Inside a plasma torch, a live electrode stands in an earthed steel barrel. The arc may strike only at the electrode's front, so the barrel must be insulated behind that point.

Datum: the shoulder of the insulator that carries the electrode.
- The barrel's bore is 28, up to a step at +62.6, where it narrows to 19.
- The insulator's spigot is 20.6 in diameter and reaches to +24.6. An O-ring on it stands out to 21.7 and should seal and hold the part at a 21 mm bore.
- A ring 20.9 in diameter also sits inside.
- When hot, the insulator grows forward by about 0.4 mm; it must not push the barrel off its seat.
- 10 kV, plasma at the front end, hot air inside.
- The part is pulled off and refitted by hand at every electrode change.
- 500 a year, plus spares.

Plasma at one end and 10 kV across the wall rule out plastics, so the sleeve is alumina. A 27.9 mm outside and a 21 mm bore leave a wall of 3.45 mm. At 10 kV that is 2.9 kV/mm, well within what dense alumina holds.

It is 62 mm long in a space of 62.6 mm. The 0.6 mm of play takes up the insulator's growth, so the barrel always seats on its own face.

Both bore mouths open to 22 mm over 1.5 mm. The O-ring, 21.7 mm when free, enters without being cut and is then squeezed in the bore. The ends are alike, so the sleeve can't be fitted the wrong way round. Outer edges have 0.4 mm chamfers against chipping.

The blank is pressed isostatically and fired with stock all over. Firing shrinkage would miss these fits, so outside, bore and ends are then ground.

CAD program (FreeCAD, mm):

```python
"""Ceramic sleeve.

z runs forward along the torch's axis from the torch's rear face; the insulator's shoulder lies at z = 155.4.
The sleeve is drawn against the barrel's step, at z = 218, with all its play behind it.
"""

import FreeCAD as App
import Part
from FreeCAD import Vector

TORCH_BORE = 28
SLIP = 0.1
CERAMIC_Z = 156
CERAMIC_L = 62
CERAMIC_BORE = 21
CERAMIC_EDGE = 0.4
CERAMIC_MOUTH = 22
CERAMIC_LEAD_IN = 1.5


def turned(*corners):
    """Half a section through the z axis, from (diameter, z) corners."""
    points = [Vector(d / 2, 0, z) for d, z in corners]
    return Part.Face(Part.makePolygon(points + points[:1]))


def ceramic_walls():
    """The (diameter, z) corners of the sleeve's outside and of its bore; both ends are alike."""
    outside, end = TORCH_BORE - SLIP, CERAMIC_Z + CERAMIC_L
    return [[(mouth, CERAMIC_Z), (d, CERAMIC_Z + edge), (d, end - edge), (mouth, end)]
            for d, mouth, edge in ((outside, outside - 2 * CERAMIC_EDGE, CERAMIC_EDGE), (CERAMIC_BORE, CERAMIC_MOUTH, CERAMIC_LEAD_IN))]


outside, bore = ceramic_walls()
sleeve = turned(*outside, *bore[::-1]).revolve(Vector(0, 0, 0), Vector(0, 0, 1), 360)

result = sleeve
Part.show(result)
```
